- Lies between a drone's metal battery tray and its two packs, to stop them sliding and rattling.
- Datum: the aircraft's centre, y aft. Each pack is 85 mm wide and weighs 6 kg; they lie 2.5 mm apart, from y = -90 to 190.
- The battery hood's feet lie on the tray on both sides, 1.5 mm thick, with 145 mm between them. The packs must not rest on them.
- The hood's front, at y = -93, leaves an opening 142 mm wide and 3.5 mm high above the tray.
- The tray has drain slots, 47 x 13 mm, at x = ±31 and y = -70, -35, 0, 35, 70 and 133. They must stay open.
- Two straps pass down between the packs at y = 104.
- Landings at 3 g; rain; -20 to +40 °C.
- 1,000 a year.

Grip and a little height are all that is asked, so a flat sheet of EPDM rubber does it, cut on a steel-rule die. EPDM stands rain and frost.

- At 3 mm it lifts the packs 1.5 mm clear of the hood's feet, and still passes under the hood's front.
- It is 140 mm wide, which fits between the feet. The packs overhang it by 16 mm a side, but most of each pack is carried.
- Its length is 300 mm, from y = -112 to 188, so it supports the packs almost to their rear faces.
- The tray's twelve slots are repeated, so water drains straight through. One more slot, 22 x 4 mm, passes the straps between the packs.
- In a 3 g landing one pack presses with 177 N on about 15,700 mm², or 11 kPa, which hardly dents the rubber.
- It is glued to the tray, so it stays put when packs slide in.

The part in CadQuery (millimetres):

```python
"""Battery pad."""

import cadquery as cq

TRAY_R = 3
TRAY_SLOTS, TRAY_SLOT = [(x, y) for x in (-31, 31) for y in (-70, -35, 0, 35, 70, 133)], (47, 13)
STRAP_Y = 104
STRAP_SLOT = (22, 4)
PAD_W, PAD_Y, PAD_T = 140, (-112, 188), 3

pad = (
    cq.Workplane("XY")
    .box(PAD_W, PAD_Y[1] - PAD_Y[0], PAD_T, centered=(True, False, False))
    .translate((0, PAD_Y[0], 0))
    .edges("|Z")
    .fillet(TRAY_R)
)

tray_slots = cq.Workplane("XY").pushPoints(TRAY_SLOTS).slot2D(*TRAY_SLOT).extrude(PAD_T)
strap_slot = cq.Workplane("XY").center(0, STRAP_Y).slot2D(*STRAP_SLOT, angle=90).extrude(PAD_T)

result = pad.cut(tray_slots).cut(strap_slot)
```
